Horizontal beams hold the two end frames of a parking tower apart. Design the plate that ends each beam and lets it be bolted to a frame on site.

The beam is a box section, 150 mm high and 100 mm wide, and is centred on the plate. On the frame sits a pad 220 mm wide and 180 mm high, with four M16 threads 160 mm apart across and 110 mm apart in height, centred on the same axis. The pad is 18 mm thick.

The beams also anchor M20 bracing bars at 21 degrees to the beam. A bar yields at 87 kN, so the joint can see at most 81 kN along the beam, in pull or push, and 31 kN up or down. It stands outdoors. Yearly need: 180.

Under 81 kN of pull, each of the four screws takes about 20 kN, and 8 kN across it, which is easy for an M16 of class 8.8. The plate is the weaker member. The screws sit 30 mm outside the beam's side walls, so each side bends with 40.5 kN × 30 mm = 1.2 kN m.

Across a height of 180 mm, a plate 18 mm thick then sees 125 MPa. At 10 mm it would see 405, beyond the yield of S355.

The outline follows the pad, 220 × 180 mm, with corners rounded to 10 mm. The holes are 17.5 mm, so that the screws still enter when the frames stand slightly off. Outline and holes are laser-cut in one go from S355. The plate is welded to the beam, and its joint face is masked when the beam is painted.

The part in OpenSCAD (millimetres):

```openscad
// Spacer plate.

$fn = 96;

SIDES = [-1, 1];
CLEARANCE = 17.5;  // M16, ISO 273 medium

// an end plate bolted to a tapped pad of the same size
w = 220;
h = 180;
t = 18;
r = 10;
spots = grid(160, 110);

function grid(wide, high) =
    [for (a = SIDES, b = SIDES) [a * wide / 2, b * high / 2]];

// A rectangle with round corners, with holes of diameter d at the spots.
module plate(w, h, r, spots, d) {
    difference() {
        offset(r = r)
            square([w - 2 * r, h - 2 * r], center = true);
        for (spot = spots)
            translate(spot)
                circle(d = d);
    }
}

linear_extrude(height = t)
    plate(w, h, r, spots, CLEARANCE);
```
